This part closes the top of a lifting column and carries the two bearing blocks of a tilting patient table. Datum: the column's axis, at the level of the blocks' feet; x points forward.

- Below: a steel box tube, 150 mm along x by 100 mm, wall 8 mm, cut to whatever length suits you.
- Bearing blocks: feet 116 × 30 mm, centred at y = ±47.2. Each has M10 screws at x = ±45 that reach 15 mm below the feet, and 8 mm dowels at x = ±22 that reach 10 mm. The blocks must line up within hundredths.
- An earth terminal at (−72, −30) and a cable clip at (−72, 6), each on an M5 screw.
- The column's other parts leave room up to x = ±140 and y = ±71.

With a heavy patient at the far end, the blocks pull upward with about 19 kN together. Dry, indoors. 150 a year.

The block screws stand at y = 47.2, right over the tube's wall, which runs from 42 to 50 mm. That suits the 19 kN pull, which goes straight down into the wall, but it rules out through holes.

The thickness follows from the blind threads: 17.25 mm of M10 plus 4.5 mm of drill run-out is 21.75 mm, so the plate is 23 mm. An ordinary drill's point would go 2.6 mm deeper and break through, so these holes are finished with a flat-bottomed drill. Each of the four screws carries about 4.7 kN.

I cut it from S355 by laser, 166 × 132 mm, so that it supports the feet fully and leaves a ledge for the weld round the tube. There is a 40 mm hole in the middle. Facing, tapping and the H7 dowel holes, held within 0.02 mm, are done in one set-up after welding, because the weld would pull them out of line.

The part in FreeCAD (millimetres):

```python
"""Head plate. z = 0 is its underside, on the tube; the blocks' feet stand on its top, at z = 23."""

import FreeCAD as App
import Part
from FreeCAD import Vector

BUSH_FLANGE = 3
PILLOW_W = 30
PILLOW_BOLT = 45
PILLOW_DOWEL, PILLOW_DOWEL_X = (8, 20), 22
GIMBAL = (78, 58, 56)
END_PLAY = 0.2
TILT_PILLOW_Y = GIMBAL[1] / 2 + END_PLAY + BUSH_FLANGE
HEAD_PLATE, HEAD_PLATE_TAP = (166, 132, 23), 17.25  # the pillow screws stand over the tube's wall, so their holes end in the plate
BOND_CLIP_PITCH = 36
DOWN = Vector(0, 0, -1)
PITCHES = {3: 0.5, 4: 0.7, 5: 0.8, 6: 1, 8: 1.25, 10: 1.5, 12: 1.75, 16: 2}
SIDES = (-1, 1)  # near, far


def drill(part, table):
    """Cuts the holes of a table from the part. Each row: points, diameter, depth, kind (ream or tap)."""
    for points, d, depth, kind in table:
        for x, y in points:
            top = Vector(x, y, HEAD_PLATE[2])
            part = part.cut(Part.makeCylinder(d / 2, depth, top, DOWN))
            if kind == "tap":
                pitch = PITCHES[d]
                part = part.cut(Part.makeCylinder((d - pitch) / 2, depth + 3 * pitch, top, DOWN))
    return part


def dowel_holes(points):
    """For the dowels that set the pillow blocks in line."""
    return points, PILLOW_DOWEL[0], PILLOW_DOWEL[1] / 2 + 2, "ream"


TILT_PILLOW_BOLTS, TILT_PILLOW_DOWELS = ([(a * x, s * (TILT_PILLOW_Y + PILLOW_W / 2)) for s in SIDES for a in SIDES] for x in (PILLOW_BOLT, PILLOW_DOWEL_X))
HEAD_EARTH = (-72, -30)  # this plate's end of the earth lead to the saddle that tilts above it
HEAD_CLIP = (HEAD_EARTH[0], HEAD_EARTH[1] + BOND_CLIP_PITCH)
HEAD_PLATE_HOLES = [(TILT_PILLOW_BOLTS, 10, HEAD_PLATE_TAP, "tap"),
                    ((HEAD_EARTH, HEAD_CLIP), 5, 11, "tap"),
                    dowel_holes(TILT_PILLOW_DOWELS)]

plate = Part.makeBox(*HEAD_PLATE, Vector(-HEAD_PLATE[0] / 2, -HEAD_PLATE[1] / 2, 0))
corners = [e for e in plate.Edges if abs(e.Length - HEAD_PLATE[2]) < 1e-6]
plate = plate.makeFillet(10, corners)
plate = plate.cut(Part.makeCylinder(20, HEAD_PLATE[2]))
plate = drill(plate, HEAD_PLATE_HOLES)

result = plate
Part.show(result)
```
